Each road wheel of a small tracked robot hangs on a sprung arm, which joins pivot, wheel and spring.

Datum: the pivot, with the arm hanging; x forward, z up.
- Pivot hub: 8.04 mm seat, 2.2 long, pressed in from outside and standing 0.2 proud toward the side plate.
- Wheel axle: 26 mm away, 45 degrees below horizontal to the rear, held by an M4 screw.
- Spring hook: 0.8 mm wire with a 1.8 mm bow, at (0, 18), pulling rearward with up to 22 N.
- Stop pin: 3 mm, pressed in at radius 10.5, 105 degrees from forward.
- The arm lifts 40 degrees. The spring's 6.2 mm coils start about 11 mm from the hook's hole, in the arm's own plane, and must stay clear.
- Worst load: 36 N upward at the wheel's middle, 26 mm outboard of the arm.
- Dry, dusty rooms; 12,000 a year.

All four connections lie in one plane and the hub's seat leaves 2 mm of thickness, so the arm is a flat bell crank. At 12,000 a year it is stamped, and the seats for hub and stop pin are then reamed to 8 and 2.97 mm for their press fits.

The overhung wheel sets the material. 36 N at 26 mm gives 940 N mm, which twists and bends the 11 mm wide end beside the axle. Combined stress is about 130 MPa, against some 275 MPa yield for 6061-T6.

Straight edges join round ends: 8.5 mm radius at the pivot, 4.5 at the spring and 5.5 at the axle. The rear edge is the exception. When the arm lifts it turns toward the spring, and a straight edge there would strike the coils, so it is hollowed at 5 mm radius. The hook's hole is 4 mm, wide enough for its bow, and the axle's is 4.1.

The model, in OpenSCAD:

```openscad
// Swing arm, lying flat with its pivot at the origin: x points forward, y is the brief's z (up), and the thickness runs along z.

$fn = 96;
eps = 0.01;

sheet = 2;  // the arm's thickness
arm_length = 26;
arm_angle = 45;
arm_crank = 18;
arm_reach = arm_length * cos(arm_angle);
arm_drop = arm_length * sin(arm_angle);
arm_hub_r = 8.5;
arm_top_r = 4.5;
arm_end_r = 5.5;
arm_throat = [-8, 5.5];
hook_hole = 4;
axle_hole = 4.1;
stop_r = 10.5;
stop_angle = 105;
stop_hole = 2.97;
hub_seat = 8;

function polar(r, angle, about = [0, 0]) =
    [about[0] + r * cos(angle), about[1] + r * sin(angle)];

function bearing_to(a, b) = atan2(b[1] - a[1], b[0] - a[0]);

// The direction from a circle's centre to where the line from a to b leaves it.
function tangent_angle(a, b) =
    bearing_to(a, b) - acos((a[2] - b[2]) / norm([b[0] - a[0], b[1] - a[1]]));

// Counter-clockwise round a circle, clockwise round a hollow.
function arc_sweep(from, to, r) =
    ((to - from) % 360 + 360) % 360 - (r < 0 ? 360 : 0);

// The face inside a line that is drawn taut counter-clockwise round circles [x, y, radius]; a negative radius is a hollow.
module belt_line(circles) {
    n = len(circles);
    outs = [for (i = [0:n - 1]) tangent_angle(circles[i], circles[(i + 1) % n])];
    polygon([
        for (i = [0:n - 1])
            let (
                c = circles[i],
                start = outs[(i + n - 1) % n],
                sweep = arc_sweep(start, outs[i], c[2]),
                steps = ceil(abs(sweep) / 360 * $fn)
            )
            for (k = [0:steps]) polar(c[2], start + sweep * k / steps, c)
    ]);
}

module hole(d, at = [0, 0]) {
    translate([at[0], at[1], -eps])
        cylinder(d = d, h = sheet + 2 * eps);
}

arm_axle = [-arm_reach, -arm_drop];
arm_stop = polar(stop_r, stop_angle);
throat_centre = polar(5, 150, arm_throat);

module arm() {
    difference() {
        linear_extrude(height = sheet)
            belt_line([
                [0, 0, arm_hub_r],
                [0, arm_crank, arm_top_r],
                [throat_centre[0], throat_centre[1], -5],
                [arm_axle[0], arm_axle[1], arm_end_r]
            ]);
        hole(hub_seat);
        hole(stop_hole, arm_stop);
        hole(hook_hole, [0, arm_crank]);
        hole(axle_hole, arm_axle);
    }
}

arm();
```
